- Cools one TO-220 power device that stands upright on a circuit board. Datum: centre of the sink's foot, on the board.
- Device: 10 mm wide, 4.5 mm thick, insulated tab. Its back lies 0.75 mm in front of the datum, with an M3 screw 18.1 mm up and a lock nut behind.
- Heat: 3 W into air at 55 °C, moved by a fan. Keep the sink under 90 °C.
- Two 1.6 mm solderable pins, 12.7 mm either side of the datum, fix it to the board. They are pressed in from below, 9 mm deep, and there carry a knurl 1.7 mm over its crests.
- Room: 36 mm wide, 13 mm deep, 46 mm high. Resin covers the lowest 3 mm.
- A hand may push the top sideways with 30 N.
- 40,000 a year.

Staying under 90 °C with 3 W in 55 °C air allows 35 / 3 = 11.7 K/W. I estimate 10 K/W for this shape in moving air, to be tested.

An extrusion in 6063 gives fins and a flat seat in one operation. The device sits on a 1.5 mm web in a channel 16.4 mm wide, which leaves room for a screwdriver and the nut. Eight fins fan out at each side, tapering from 1.4 to 1 mm, within 34.6 x 12 mm. The bar is sawn to 39.5 mm.

The die also forms a 1.6 mm round groove at each side for the pins, open through a 1 mm slit. That leaves only the 3.2 mm screw hole to drill.

The fin tips rest on the board 6 mm from the pins' line, so a side push loads the pins mainly in tension: 30 x 39.5 / 6 / 2 = 99 N each. Black anodising helps the sink to radiate.

CAD program (FreeCAD, mm):

```python
"""Heat sink."""

import FreeCAD as App
import Part
from FreeCAD import Vector

BOARD_Z = 7
BOARD_T = 1.6
BOARD_TOP = BOARD_Z + BOARD_T
SINK_H = 39.5
WEB, CHANNEL = 1.5, 16.4
FIN_ROOT, FIN_TIP, FIN_FILLET = 1.4, 1, 0.3
FINS = [((8.9, 0), (8.7, 5.5)), ((10.2, 1.2), (12.9, 5.5)), ((11.3, 1), (16.7, 5.5)), ((13, 1.3), (16.8, 2.9))]
HUB = [(CHANNEL / 2, 0), (13.8, 0), (13.8, 1.4), (10.9, 3.3), (CHANNEL / 2, 3.3)]
PIN_PITCH, PIN_GROOVE, PIN_SLIT = 25.4, 1.6, 1
DEVICE_Z = 26.7
DEVICE_HOLE = 3.2

ORIGIN = Vector(0, 0, 0)
UP = Vector(0, 0, SINK_H)


def fin(root, tip):
    root, tip = Vector(*root, 0), Vector(*tip, 0)
    along = (tip - root).normalize() * 0.5
    side = Vector(-along.y, along.x, 0)
    start, end = tip - side * FIN_TIP, tip + side * FIN_TIP
    sides = Part.makePolygon([start, root - side * FIN_ROOT, root + side * FIN_ROOT, end])
    nose = Part.Arc(end, tip + along * FIN_TIP, start).toShape()
    return Part.Face(Part.Wire(sides.Edges + [nose])).extrude(UP)


def sink_section():
    hub = Part.Face(Part.makePolygon([Vector(x, y, 0) for x, y in HUB + HUB[:1]])).extrude(UP)
    quarter = hub.multiFuse([fin(root, tip) for root, tip in FINS]).removeSplitter()
    half = quarter.fuse(quarter.mirror(ORIGIN, Vector(0, 1, 0))).removeSplitter()
    width = CHANNEL + FIN_ROOT
    web = Part.makeBox(width, WEB, SINK_H, Vector(-width / 2, -WEB / 2, 0))
    blank = web.multiFuse([half, half.mirror(ORIGIN, Vector(1, 0, 0))]).removeSplitter()
    section = [f for f in blank.Faces if f.BoundBox.ZMax < 0.001][0]
    # out and back rounds the roots of the fins
    return section.makeOffset2D(FIN_FILLET).makeOffset2D(-FIN_FILLET)


sink = sink_section().extrude(UP)

groove = Part.makeCylinder(PIN_GROOVE / 2, SINK_H, Vector(PIN_PITCH / 2, 0, 0))
slit = Part.makeBox(PIN_GROOVE, PIN_SLIT, SINK_H, Vector(PIN_PITCH / 2, -PIN_SLIT / 2, 0))
pin = groove.fuse(slit).removeSplitter()
sink = sink.cut(pin).cut(pin.rotated(ORIGIN, Vector(0, 0, 1), 180))

# for the M3 screw of a greased TO-220 tab
sink = sink.cut(Part.makeCylinder(DEVICE_HOLE / 2, WEB, Vector(0, -WEB / 2, DEVICE_Z - BOARD_TOP), Vector(0, 1, 0)))

result = sink
Part.show(result)
```
